Each arm of a spraying drone folds down by hand about a level pin, through 90 degrees. The pin passes through a fork 36 mm wide, with an 8 mm hole in each of its 7 mm cheeks. Between the cheeks it runs in a plastic bush with an 8 mm bore, 21.4 mm long. In flight the bush loads it sideways with up to 1.2 kN. It must not work out under vibration, yet a fitter has to be able to draw it to change the bush. Spray and fertiliser reach it. Weight counts, as there are six on every machine: 1,200 a year.

The bush pushes on the middle while the cheeks hold the ends, so the pin bends: 600 N x 9.15 mm = 5.5 N m. With a 7.96 mm shank and a 4 mm bore this gives 118 MPa. Bar of 420 stainless, bought hardened and tempered to 600 MPa, carries that with ease, and resists the fertiliser if it is rinsed after work. The bore takes out a quarter of the metal but only about 6% of the bending strength.

One end has a head, 11 mm across and 2 mm thick. The other has a groove 6 mm in diameter for a standard spring clip, 36.2 mm from the head, so the fork has 0.2 mm of play. The groove lies outside the fork and sees no bending. A short chamfer at the tip leads the pin through the bush.

The pin is round all over, so it is drilled, turned, grooved and parted from bar on a lathe.

The model, in build123d:

```python
"""Hinge pin."""

from build123d import *

FORK_W = 36
HINGE_PIN_D = 8
HINGE_PIN_BORE = 4
PIN_PLAY = 0.04


def turned(*outline):
    """A solid of revolution about z, from its (radius, height) outline."""
    with BuildPart() as piece:
        with BuildSketch(Plane.XZ):
            with BuildLine():
                Polyline(*outline, close=True)
            make_face()
        revolve(axis=Axis.Z)
    return piece.part


PIN_GROOVE = FORK_W + 0.2  # under the head, for a DIN 6799 6 clip
HINGE_PIN_R, HINGE_PIN_END = (HINGE_PIN_D - PIN_PLAY) / 2, -PIN_GROOVE - 2.7
HINGE_PIN = [(HINGE_PIN_BORE / 2, 2), (5.1, 2), (5.5, 1.6), (5.5, 0), (HINGE_PIN_R, 0), (HINGE_PIN_R, -PIN_GROOVE), (3, -PIN_GROOVE), (3, -PIN_GROOVE - 0.8),
             (HINGE_PIN_R, -PIN_GROOVE - 0.8), (HINGE_PIN_R, HINGE_PIN_END + 0.4), (3.6, HINGE_PIN_END), (HINGE_PIN_BORE / 2, HINGE_PIN_END)]

result = turned(*HINGE_PIN)
```
